A crawler's wheel axles are linked by a row of spur gears in a greased case, and this gear drives or is driven by each axle; 1,200 are needed a year. It sits on a hexagon 15.92 mm across flats and turned to 18 mm across corners, held endwise between a 6002 bearing's inner ring at 0 and an axle shoulder at 10.5 mm, and meshes at 35.25 mm centres with idlers of module 1.5 and 22 teeth, 20 degree pressure angle, whose teeth lie from 1.75 to 10.75 mm. The bearing's outer ring and the hull wall, which ends at 1 mm, stand still beside it, the case's floor is at 11.5 mm, and the peak torque is 22 N m either way.

The centre distance and the idler fix 25 teeth of module 1.5. At 22 N m the tooth force is 22 / 0.01875 = 1.17 kN. Over 8.75 mm of shared face that gives about 260 MPa at the root, in both directions, so I use 16MnCr5, case-hardened. At this volume the blank is turned, broached and hobbed.

The teeth are 9 mm wide and start at 1.5 mm, which clears the hull wall by 0.5 mm and the case's floor by 1 mm. A 21 mm boss fills the step and bears on the bearing's inner ring, not on the wall.

A hexagon carries the torque without a key and leaves over 7 mm of metal between its corners and the tooth roots. Those corners have a 0.5 mm radius, because sharp ones could crack in the quench. The teeth are thinned by 0.12 mm for backlash.

CAD program (CadQuery, mm):

```python
"""Axle gear."""

from math import acos, cos, degrees, pi, radians, sin, tan
import cadquery as cq

LEAD_IN = 0.4


def polar(r, angle):
    return r * cos(radians(angle)), r * sin(radians(angle))


MODULE = 1.5
AXLE_TEETH = 25
BACKLASH = 0.12
GEAR_HEX = 16
GEAR_W = 9
GEAR_BOSS = 1.5


def gear_blank(module, teeth, bore, width, boss=(0, 0)):
    """A gear's half section; boss: radius and length of a hub below its teeth."""
    tip, c = module * (teeth / 2 + 1), min(LEAD_IN, bore / 12)
    hub = [(boss[0], 0), (boss[0], boss[1])] if boss[1] else []
    return [(bore / 2 + c, 0), *hub, (tip, boss[1]), (tip, boss[1] + width), (bore / 2 + c, boss[1] + width), (bore / 2, boss[1] + width - c), (bore / 2, c)]


AXLE_GEAR = gear_blank(MODULE, AXLE_TEETH, GEAR_HEX, GEAR_W, (10.5, GEAR_BOSS))
HEX_CORNER = 0.5  # the radius that the quench wants in a hexagon's corners


def turn(section):
    """Revolves a half section (radius, z) about z."""
    return cq.Workplane("XZ").polyline(section).close().revolve(360, (0, 0, 0), (0, 1, 0))


def flank(module, teeth, backlash):
    """Three points (radius, half angle in degrees) on an involute flank of 20 degrees, and the root's radius."""
    pitch = module * teeth / 2
    base, root = pitch * cos(radians(20)), pitch - 1.25 * module
    involute = lambda r: tan(acos(base / r)) - acos(base / r)
    half = lambda r: degrees((pi * module / 2 - backlash) / (2 * pitch) + involute(pitch) - involute(r))
    return [(r, half(r)) for r in (max(base, root + 0.3 * module), pitch, pitch + module)], root


def cut_teeth(blank, module, teeth, backlash, z, width):
    """Cuts involute gaps in a blank, with a tooth on +x."""
    (low, mid, tip), root = flank(module, teeth, backlash)
    gap = lambda p, way: polar(p[0], way * (180 / teeth - p[1]))
    foot, clear = (root, low[1] + degrees(0.15 * module / root)), (tip[0] + module, tip[1] / 2)
    one = (
        cq.Workplane("XY", origin=(0, 0, z))
        .moveTo(*gap(low, 1))
        .threePointArc(gap(mid, 1), gap(tip, 1))
        .lineTo(*gap(clear, 1))
        .lineTo(*gap(clear, -1))
        .lineTo(*gap(tip, -1))
        .threePointArc(gap(mid, -1), gap(low, -1))
        .lineTo(*gap(foot, -1))
        .lineTo(*gap(foot, 1))
        .close()
        .extrude(width)
        .val()
    )
    gaps = cq.Workplane("XY").polarArray(0, 180 / teeth, 360, teeth).eachpoint(lambda loc: one.moved(loc))
    return blank.cut(gaps)


def gear(section, module, teeth, backlash):
    top = max(z for _, z in section)
    return cut_teeth(turn(section), module, teeth, backlash, min(z for r, z in section if r > module * teeth / 2), top)


bore = (
    cq.Workplane("XY")
    .polygon(6, GEAR_HEX / cos(radians(30)))
    .extrude(GEAR_BOSS + GEAR_W)
    .edges("|Z")
    .fillet(HEX_CORNER)
)

result = gear(AXLE_GEAR, MODULE, AXLE_TEETH, BACKLASH).cut(bore)
```
